Design the first intermediate gear of a small greased gearbox. It turns freely on a fixed, hardened 3 mm pin, is driven by the motor's pinion and drives the next wheel. All teeth are module 0.5, 20 degrees. Heights are from the base plate. The motor pinion has 12 teeth, shifted out by 0.3 module, spans 1.9 to 5.9 mm and lies 9.25 mm away; it delivers up to 17 N mm at stall and runs at 6,000 rpm. The next wheel has 24 teeth, shifted in by 0.3, spans 6.5 to 9.0 mm and lies 10.5 mm away. Spacers on the pin leave room from 2.8 to 10.2 mm, of which about 0.4 mm should stay as end play. We need 200,000 a year.

Centre distances give the tooth counts: 2 × 9.25 / 0.5 − 12 = 25 for the wheel, and 2 × 10.5 / 0.5 − 24 = 18 for the pinion. The shifts answer the mates: wheel in by 0.3 module, pinion out by 0.3.

Both sets of teeth must be one piece, and a hob has no room to run out where the pinion meets the larger wheel. Powder pressing forms the two levels in one stroke, and the sintered steel is then hardened, since it turns at 2,880 rpm on its pin.

Overall length is 7 mm, which leaves the 0.4 mm of play. The wheel takes the lower 2.5 mm and stays at least 0.8 mm below the next wheel, which overlaps it, even when it floats up. The pinion fills the other 4.5 mm and covers the next wheel's whole face.

Torque here is 17 × 25 / 12 = 35 N mm, so the pinion's teeth carry 35 / 4.5 = 7.8 N, a light load. The 3.05 mm bore leaves 2.5 mm of wall under the pinion's roots.

The model, in CadQuery:

```python
"""First cluster; Z runs up from the wheel's lower face, which rests 2.8 mm above the base plate."""

from math import acos, cos, degrees, pi, radians, sin, tan
import cadquery as cq

PIN_BORE = 3.05
MODULE, PRESSURE_ANGLE, SHIFT, THINNING = 0.5, 20, 0.3, 0.05
PINIONS, WHEELS = (12, 18, 16), (25, 24, 36)
WHEEL_W = 2.5
CLUSTER_L = 7


def polar(radius, angle):
    return radius * cos(radians(angle)), radius * sin(radians(angle))


def tip_diameter(teeth, shift):
    return MODULE * (teeth + 2 + 2 * shift)


def gear_outline(teeth, shift):
    """Involute spur teeth with round roots, of full height; the first tooth lies on X."""
    alpha = radians(PRESSURE_ANGLE)
    base, tip = MODULE * teeth / 2 * cos(alpha), tip_diameter(teeth, shift) / 2
    root, foot = tip - 2.25 * MODULE, tip - 2 * MODULE
    start = max(base, foot)
    middle = (2 * start + tip) / 3

    def flank(radius, side, turn):
        roll = acos(min(base / radius, 1))
        half = (pi / 2 + 2 * shift * tan(alpha) - THINNING / MODULE) / teeth + tan(alpha) - alpha - tan(roll) + roll
        return polar(radius, turn + side * degrees(half))

    outline = cq.Workplane("XY").moveTo(*flank(foot, -1, 0))
    for k in range(teeth):
        turn = 360 * k / teeth
        if start > foot:
            outline = outline.lineTo(*flank(start, -1, turn))
        outline = (
            outline.threePointArc(flank(middle, -1, turn), flank(tip, -1, turn))
            .threePointArc(polar(tip, turn), flank(tip, 1, turn))
            .threePointArc(flank(middle, 1, turn), flank(start, 1, turn))
        )
        if start > foot:
            outline = outline.lineTo(*flank(foot, 1, turn))
        outline = outline.threePointArc(
            polar(root, turn + 180 / teeth), flank(foot, -1, 360 * ((k + 1) % teeth) / teeth)
        )
    return outline.close()


stage = 0

wheel = gear_outline(WHEELS[stage], -SHIFT).extrude(WHEEL_W)
pinion = gear_outline(PINIONS[stage + 1], SHIFT).extrude(CLUSTER_L)

result = (
    wheel.union(pinion)
    .faces(">Z")
    .workplane(origin=(0, 0, 0))
    .hole(PIN_BORE)
)
```
